This slide raises and lowers the needle of a probe positioner. Depths run forward from the rail seats of the fixed guide behind it, heights from the slide's centre, in mm.
- Two upright steel roller rails, 5.7 x 6 x 30, carry it: backs 3 either side of centre, fronts at depth 6. Their M3 threads, 3.9 deep, lie 5.5 either side of centre at heights ±7.5.
- Travel: 4 up and down, plus 0.3. The guide's 2.5 mm pin, at height 9.5, reaches depth 5 and must end it.
- A spring of 3 mm outside diameter acts from that pin and presses the slide down with up to 8.2 N.
- In front, a faceplate with the probe arm (2 N) is preset over 15 in height. Its lips are 30 apart and reach back 4.5. An M3 screw at height −11 clamps it.
- Below, a lift pad is held by M2 screws 11 either side of centre at depth 10.7. It pushes up with 13 N.
- A 1.5 mm key must reach the guide's rail screws, 12.5 left at heights ±7.5.
- 200 a year, 15 to 35 °C.

The piece has rails behind it and a sliding faceplate before it, so I shape both guides on one block of 35 x 35 x 15 mm. At the back a 6 mm rib gives the rails ground shoulders. It also holds the spring, in a 3.3 mm bore plugged at the bottom, and a slot 11.1 mm long. In that slot the 2.5 mm pin has 8.6 mm: the travel and 0.3 mm at each end.

At the front stands a tongue 29.9 mm wide. Between lips 30 mm apart it leaves 0.1 mm, so the faceplate stays upright while its height is set. The tongue is 4.8 mm deep and the lips 4.5 mm. They cannot touch the block behind, and the M3 screw pulls the plate flat onto the tongue.

The rail screws are sunk 4.5 mm, clear of the sliding plate, and two 2.4 mm holes let the key through. C45 matches the rails' expansion; it is milled, ground on the seats and nickel plated.

CAD program (build123d, mm):

```python
"""Z carriage. x runs up from the slide's centre, y to the left, z forward from the guide's rail seats: UP here faces forward, LEFT faces down."""

from build123d import *

UP = (0, 0, 1)
LEFT = (-1, 0, 0)
CUT = Mode.SUBTRACT
HANGS = (Align.CENTER, Align.CENTER, Align.MAX)
WIDTH = 35
HALF = WIDTH / 2
LIFT = 8
OVERRUN = 0.3
RAIL_W = 5.7
RAIL_H = 6
RAIL_HOLES = (-7.5, 7.5)
RAIL_EDGE = 2.5
RIB, CHANNEL, RELIEF = 3, 15, 0.5  # half widths, and the gap to what moves
GRIND, UNDERCUT_W, UNDERCUT_D = 0.1, 0.6, 0.4  # stock on the rail seats and shoulders; the wheel runs out in their corners
SCREW_GRIP = 4.5
KEY_HOLE = 2.4  # a key reaches the screws of the preloaded rail
STOP_D = 2.5
STOP_AT = 9.5
STOP_TIP = 5
SPRING_BORE, PLUG_L = 3.3, 4
GUIDE_Z = 53.5
CHEEK, TONGUE = 10.2, 15  # faces of the carriage, from the guide's rail seats
PAD_SCREWS = [(-11, -10.7), (11, -10.7)]
CLAMP_Z = 42.5


def block(x, y, z, mode=Mode.ADD):
    with Locations((min(x), min(y), min(z))):
        Box(*(abs(b - a) for a, b in (x, y, z)), align=Align.MIN, mode=mode)


def at(point, way):
    return Plane(point, z_dir=way).location


def holes(face, points, d, depth):
    with Locations(*[at(p, face) for p in points]):
        Cylinder(d / 2, depth, align=HANGS, mode=CUT)


def rail_holes(row, z):
    return [(x, y, z) for x in RAIL_HOLES for y in (-row, row)]


def rib(travel):
    """Seats of two inner rails under z = RAIL_H, and between them the rib with its stop slot and spring bore."""
    block((-HALF, HALF), (-RIB - RAIL_W, RIB + RAIL_W), (RAIL_H, RAIL_H + RELIEF))
    block((-HALF, HALF), (-RIB, RIB), (0, RAIL_H))
    for side in (-1, 1):
        block((-HALF, HALF), (side * RIB, side * (RIB - UNDERCUT_D)), (RAIL_H - GRIND, RAIL_H - GRIND - UNDERCUT_W), CUT)
    holes(LEFT, [(-HALF, 0, RAIL_H / 2)], SPRING_BORE, WIDTH)
    holes(LEFT, [(-HALF, 0, RAIL_H / 2)], 4, PLUG_L + 2)
    with BuildSketch() as slot:
        SlotOverall(travel + 2 * OVERRUN + STOP_D, STOP_D + 0.3)
    with Locations((STOP_AT, 0, 0)):
        add(extrude(slot.sketch, STOP_TIP + 0.5, mode=Mode.PRIVATE), mode=CUT)


with BuildPart() as carriage:
    block((-HALF, HALF), (-HALF, HALF), (RAIL_H + RELIEF, CHEEK))
    block((-HALF, HALF), (0.05 - CHANNEL, CHANNEL - 0.05), (CHEEK, TONGUE))
    rib(LIFT)
    with Locations(*rail_holes(RIB + RAIL_EDGE, TONGUE)):
        CounterBoreHole(3.4 / 2, 3, TONGUE - RAIL_H - SCREW_GRIP)
    holes(UP, [(x, CHANNEL - RAIL_EDGE, TONGUE) for x in RAIL_HOLES], KEY_HOLE, TONGUE)
    holes(UP, [(CLAMP_Z - GUIDE_Z, 0, TONGUE)], 3, 6.5)
    holes(LEFT, [(-HALF, x, -y) for x, y in PAD_SCREWS], 2, 5)

result = carriage.part
```
